- Job: hold one gearmotor, with a wheel on its shaft, up against the flat underside of a balancing robot's housing.
- Datum: the axle, at the gearbox's front face; "in" is toward the motor's tail.
- Housing flat: 5 mm above the axle, 25.4 mm front to back. Holes for location: 2.8 mm wide, 2.4 deep, 9.8 in and 9.3 to each side. M2 inserts for M2 x 8 screws: 4.5 in, 9.3 to each side.
- Motor: gearbox 12 x 10 mm, 9 long, open between brass plates at 0 to 0.8, 5 to 5.8 and 8.2 to 9 in; behind it a 12 mm round can with flats 10 apart.
- A rubber pad, 7 x 8 x 1.5 mm, 50 Shore A, takes up tolerance under the motor.
- A belly cover starts 12.4 in; the wheel's hub is 1 mm out.
- Loads: 9.3 N upward at the wheel, 8 mm out; 0.053 N m stall torque; 60 °C.
- 100 a year.

The housing sets the axle line, so this piece only has to press the motor up and stop it sliding or turning. The pad's recess leaves it 1.2 mm thick. The gearbox is open above part of it, so it bears only on the two rear plates (2 × 0.8 × 8 mm) and on the can's flat (3 × 6.6 mm): 33 mm² × 20 % × about 2.5 MPa gives 16.5 N. Centred 9.1 mm in, that resists tipping with 150 N mm, against 74 from the wheel.

A 12.2 mm wide pocket takes the gearbox and the stall torque. The rear plate stops on the end of the can's cradle, and a chamfered rib between the front two plates stops the motor being pulled out with the wheel.

Two 2.4 mm pegs locate the clamp. The screw heads are sunk to leave 4.6 mm under them, so the screws fill their inserts. The floor under the pad is 2 mm.

It is printed in PETG, which bears 60 °C, and stands on its foot so that seating faces and pegs come out on top. Four perimeters and half fill stiffen it.

The part in build123d (millimetres):

```python
"""Motor clamp. The gearmotor's seat, screwed solid to the housing. The origin lies on the axle in the gearbox's front face; the motor lies toward -x."""

from build123d import *

PLAY, AIR, LEAD_IN = 0.2, 0.4, 0.3  # between prints that push together, between those that must not meet, and the chamfer that finds the way
M2_CLEAR = 2.4
M2_SINK = 4.4
MOTOR_W = 12
MOTOR_H = 10
GEARBOX_L = 9
PLATE_T = 0.8
MID_PLATE_Z = -5
HOUSING_R, HOUSING_X, SEAT_Z = 12.7, 31.5, MOTOR_H / 2
CLAMP_L, CLAMP_SIDE_Z, CLAMP_FLOOR, CLAMP_FOOT = 12, -1, 2, 6.2
CLAMP_SCREW_X, CLAMP_PEG_X, SCREW_Y, SCREW_HEAD_Z = 27, 21.7, 9.3, 0.4
PEG_D, PEG_H = 2.4, 2
KEY_W, KEY_H = 4, 1  # the rib that lies between two gearbox plates
MOTOR_PAD_L = 7
MOTOR_PAD_W = 8
MOTOR_PAD_PRESSED = 1.2
UP = (Align.CENTER, Align.CENTER, Align.MIN)
UNDER = Rot(180, 0, 0)
SIDES = (-1, 1)

floor, bottom = -SEAT_Z - PLAY, -SEAT_Z - MOTOR_PAD_PRESSED - CLAMP_FLOOR
with BuildPart() as clamp:
    with BuildSketch(Plane.YZ) as outline:
        half = [(CLAMP_FOOT, bottom), (HOUSING_R, CLAMP_SIDE_Z), (HOUSING_R, SEAT_Z)]
        Polygon(*half, *[(-y, z) for y, z in reversed(half)], align=None)
        fillet(outline.vertices().group_by(Axis.Y)[1], 3)
        Circle((MOTOR_W + PLAY) / 2, mode=Mode.SUBTRACT)  # cradle for the can
        Rectangle(MOTOR_W + PLAY, MOTOR_H, align=(Align.CENTER, Align.MIN), mode=Mode.SUBTRACT)
        chamfer(outline.vertices().group_by(Axis.Y)[-1].sort_by(Axis.X)[1:3], LEAD_IN)
        with Locations((0, bottom)):
            Rectangle(2 * CLAMP_FOOT, floor - bottom, align=(Align.CENTER, Align.MIN))
    extrude(amount=-CLAMP_L)
    with BuildSketch(Plane.YZ):  # pocket for the gearbox, whose rear plate stops on the cradle's end
        RectangleRounded(MOTOR_W + PLAY, -2 * floor, 0.6)
    extrude(amount=-GEARBOX_L, mode=Mode.SUBTRACT)
    with Locations((-CLAMP_L, 0, bottom + CLAMP_FLOOR)):  # recess for the rubber pad
        Box(MOTOR_PAD_L, MOTOR_PAD_W + 2 * PLAY, SEAT_Z, align=(Align.MIN, Align.CENTER, Align.MIN), mode=Mode.SUBTRACT)
    with Locations(((MID_PLATE_Z - PLATE_T) / 2, 0, floor)):
        Box(-MID_PLATE_Z - PLATE_T - AIR, KEY_W, KEY_H, align=UP)
    chamfer(clamp.edges(Select.LAST).group_by(Axis.Z)[-1].filter_by(Axis.Y), LEAD_IN)
    with Locations(*[(CLAMP_PEG_X - HOUSING_X, side * SCREW_Y, SEAT_Z) for side in SIDES]):
        Cylinder(PEG_D / 2, PEG_H, align=UP)
    chamfer(clamp.edges().group_by(Axis.Z)[-1], 0.4)
    with Locations(*[Pos(CLAMP_SCREW_X - HOUSING_X, side * SCREW_Y, bottom) * UNDER for side in SIDES]):
        CounterBoreHole(M2_CLEAR / 2, M2_SINK / 2, SCREW_HEAD_Z - bottom)

result = clamp.part
```
